At a robot's elbow a 32 mm cable conduit loops from one arm to the next, and the joint turns through 155°. This piece holds the conduit where it lands on the forearm, and also covers a 70 mm casting hole there. The hole is in the middle of an upright pad, 116 mm wide and 150 high, which has four M6 threads at 44 mm to each side and 52 mm up and down. From the pad's centre, the conduit's holder stands on a level surface 80 mm up, 46 mm out and 12 mm toward the wrist. It has two M6 screws 56 mm apart, and the conduit runs inward and toward the wrist at 38° to the pad's normal. The loop may load it with 100 N. Required: 600 a year, for a dusty hall.

One angle can do both jobs: its upright leg covers the hole and its top leg is the shelf for the holder. I cut it from 3 mm S235 and bend it once, at an inner radius of 3 mm.

The upright leg is 116 mm wide, like the pad, and 155 mm high. It stands 5 mm above the pad so that the shelf's top comes at 80 mm. Four 6.6 mm holes match the pad's threads. The shelf reaches 84 mm out, which leaves about 21 mm beyond the outer holder screw.

The holder's screw line is turned by 38°, so the conduit passes over the shelf in its natural direction and isn't kinked. Clinch nuts sit in the two 8.7 mm holes, because 3 mm of sheet is too thin for an M6 thread and loose nuts would need a second spanner under the shelf.

A downward load of 100 N at 46 mm bends the corner with 4.6 N m, or 26 N/mm² over the full width. The free corners are rounded by 8 mm.

CAD program (CadQuery, mm):

```python
"""Elbow bracket."""

from math import cos, radians, sin
import cadquery as cq

METRIC = {3: (0.5, 5.5, 2.5, 3.4, 6.5), 4: (0.7, 7, 3, 4.5, 8), 5: (0.8, 8.5, 4, 5.5, 10), 6: (1, 10, 5, 6.6, 11), 8: (1.25, 13, 6, 9, 15),
          10: (1.5, 16, 8, 11, 18), 12: (1.75, 18, 10, 13.5, 20), 16: (2, 24, 14, 17.5, 26)}
CLINCH = {4: (5.4, 7.9, 2), 5: (6.4, 8.7, 2), 6: (8.7, 11, 4)}  # self-clinching nuts: hole, body, height
SHEET, SHEET_BEND = 3, 3
HATCH = (-280, -5, 128, (116, 150), 70, (44, 52))  # x, z, face, plate, opening, screws
ARM_CONDUIT = 32
HOLDER_RIM = 5


def holder_spots(conduit):
    return [(side * (conduit / 2 + HOLDER_RIM + 7), 0) for side in (-1, 1)]


HATCH_SPOTS = [(sx * HATCH[5][0], sy * HATCH[5][1]) for sx in (-1, 1) for sy in (-1, 1)]

# An angle that lies on a pad (its z = 0) and carries a conduit's holder on a shelf at its top edge, which is toward -y.
left, right, low, top = -58, 58, 75, -80
reach = 84  # of the shelf
holder = (-12, 46, 38)  # x, z, turn


def shelf_holder():
    """The holder's plane on the shelf: the conduit runs along its y."""
    x, z, turn = holder
    return cq.Plane(origin=(x, top, z), xDir=(cos(radians(turn)), 0, -sin(radians(turn))), normal=(0, -1, 0))


shelf_holes = (
    cq.Workplane(shelf_holder())
    .pushPoints(holder_spots(ARM_CONDUIT))
    .circle(CLINCH[6][0] / 2)
    .extrude(-(SHEET + 1))
)

hatch_holes = cq.Workplane("XY").pushPoints(HATCH_SPOTS).circle(METRIC[6][3] / 2).extrude(SHEET)

middle = (left + right) / 2

result = (
    cq.Workplane("YZ", origin=(left, 0, 0))
    .polyline([(top, 0), (low, 0), (low, SHEET), (top + SHEET, SHEET), (top + SHEET, reach), (top, reach)])
    .close()
    .extrude(right - left)
    .edges(cq.selectors.NearestToPointSelector((middle, top, 0)))
    .fillet(SHEET_BEND + SHEET)
    .edges(cq.selectors.NearestToPointSelector((middle, top + SHEET, SHEET)))
    .fillet(SHEET_BEND)
    .edges("|Z and >Y")
    .fillet(8)
    .edges("|Y and >Z")
    .fillet(8)
    .cut(hatch_holes)
    .cut(shelf_holes)
)
```
